Tilers squeeze a nipper with up to 300 N, often with wet hands, and this part covers each of its two steel handles, so 120,000 are needed a year. The handle is gently S-curved and runs from 51 to 168.3 mm behind the pivot; its section is about 10.1 × 9 mm at the front, 8.9 × 8.2 mm at 65 mm and 7.8 × 7.8 mm near the end, and its centre line wanders between 12 and 18 mm from the tool's closing line. The part goes on from the free end after the handle is painted, must not slide or turn in use, and must stay at least 5 mm from the closing line when the tool is shut.

The hand needs something soft that holds when wet, and the handle already carries the load. A thin sleeve of soft PVC does this cheaply. It is moulded on a loose steel mandrel, because a core fixed in the mould could not be drawn straight out of the curve. The sleeve is then blown off with air.

The wall is about 1.5 mm along most of the handle, even enough to fill well from a ring gate at the rim. It makes the hold about 11 mm across. At the front a small rounded rim, 12.4 × 11.2 mm, finishes the sleeve. Its inner side stays 6 mm from the closing line.

The bore follows the handle, so the sleeve cannot turn. It is pushed on warm, to follow the curve, and glued. The closed end tapers to a point 2.2 mm beyond the steel. A 1.2 mm hole through it, left by the mandrel's pin, lets the air out during fitting.

CAD program (FreeCAD, mm):

```python
"""Grip."""

from math import cos, pi, radians, sin, tan
import FreeCAD as App
import Part
from FreeCAD import Vector

SHANK_Z = 4.5  # half the thickness of the forged handle at its front
DRAFT = 5
EDGE_R = 0.8
RIM_X = -51
SHANK_INSIDE, CROTCH = (-60, -8.4), (-11.2, -0.8)
OUTLINE = [(-60, -17.9), (7.6, -12.2), CROTCH, SHANK_INSIDE]
HANDLE = [(-65, -14.1, 8.9, 8.2, 1.9), (-79, -16, 8.5, 8, 2.3), (-93, -17.6, 8.4, 7.9, 2.6), (-107, -17.5, 8.4, 7.8, 2.7),
          (-121, -15.7, 8.2, 7.8, 2.8), (-135, -13.8, 7.9, 7.8, 2.9), (-149, -13.6, 7.8, 7.8, 3), (-163, -15.5, 7.8, 7.8, 3.1)]
HANDLE_END = [(-165, -15.8, 7, 7, 2.9), (-167, -15.6, 4.6, 4.6, 1.9), (-168.3, -15.3, 2, 2, 0.8)]
GRIP_WALL, GRIP_DRAFT = 1.5, 1.5
GRIP_RIM = [(RIM_X, -12.1, 11.5, 10.3, 2.1), (RIM_X - 0.2, -12.1, 12.1, 10.9, 2.4), (RIM_X - 0.7, -12.2, 12.4, 11.2, 2.6)]
GRIP_END = [(-165, -15.8, 10.2, 10.2, 4.5), (-167, -15.7, 8.1, 8.1, 3.7), (-169, -15.4, 4.9, 4.9, 2.2), (-170.5, -15.3, 2.4, 2.4, 1.1)]
VENT_D, VENT_L = 1.2, 5  # through the drip point: left by the mandrel's pin, it lets the air out as the grip goes on


def section(x, y, width, thick, radius, draft):
    """A rounded section across the handle, drafted both ways from the parting."""
    side, z = width / 2, thick / 2
    slope = radians(draft)
    arc_y = side - (z - radius) * tan(slope) - radius / cos(slope)
    arc_z = z - radius
    arc = [(arc_y + radius * cos(a), arc_z + radius * sin(a)) for a in (slope, (slope + pi / 2) / 2, pi / 2)]
    path = [
        [(side, 0)],
        arc,
        [(-u, v) for u, v in reversed(arc)],
        [(-side, 0)],
        [(-u, -v) for u, v in arc],
        [(u, -v) for u, v in reversed(arc)],
        [(side, 0)],
    ]
    path = [[Vector(x, y + u, v) for u, v in points] for points in path]
    edges = []
    for start, end in zip(path, path[1:]):
        edges.append(Part.LineSegment(start[-1], end[0]).toShape())
        if len(end) == 3:
            edges.append(Part.Arc(*end).toShape())
    return Part.Wire(edges)


def loft(wires):
    """A smooth solid through the wires."""
    return Part.makeLoft(wires, True, False, False, 8)


def extend(body, rows, draft):
    """The body, carried on from its end face through the sections in rows."""
    end = min(body.Faces, key=lambda face: face.CenterOfMass.x).OuterWire
    return body.fuse(loft([end, *[section(*row, draft) for row in rows]]))


def outline_y(start, end):
    """Where the outline's edge from start to end crosses the rim."""
    return start[1] + (RIM_X - start[0]) * (end[1] - start[1]) / (end[0] - start[0])


def make_handle():
    """The lever's handle, which fills the grip."""
    # Shank: its section at the rim
    low, high = outline_y(*OUTLINE[:2]), outline_y(SHANK_INSIDE, CROTCH)
    shank = section(RIM_X, (low + high) / 2, high - low, 2 * SHANK_Z, EDGE_R, DRAFT)
    # Handle
    handle = loft([shank, *[section(*row, DRAFT) for row in HANDLE]])
    return extend(handle, HANDLE_END, DRAFT)


def make_grip_body():
    """The grip's outside: rim, sleeve and drip point."""
    sleeve = [(x, y, w + 2 * GRIP_WALL, t + 2 * GRIP_WALL, r + GRIP_WALL) for x, y, w, t, r in HANDLE]
    body = loft([section(*row, GRIP_DRAFT) for row in GRIP_RIM])
    for rows in (sleeve, GRIP_END):
        body = extend(body, rows, GRIP_DRAFT)
    return body


def make_vent():
    """The pin at the mandrel's end, which reaches as far out of the grip as into it."""
    x, y = GRIP_END[-1][:2]
    return Part.makeCylinder(VENT_D / 2, 2 * VENT_L, Vector(x - VENT_L, y, 0), Vector(1, 0, 0))


result = make_grip_body().cut(make_handle()).cut(make_vent())
Part.show(result)
```
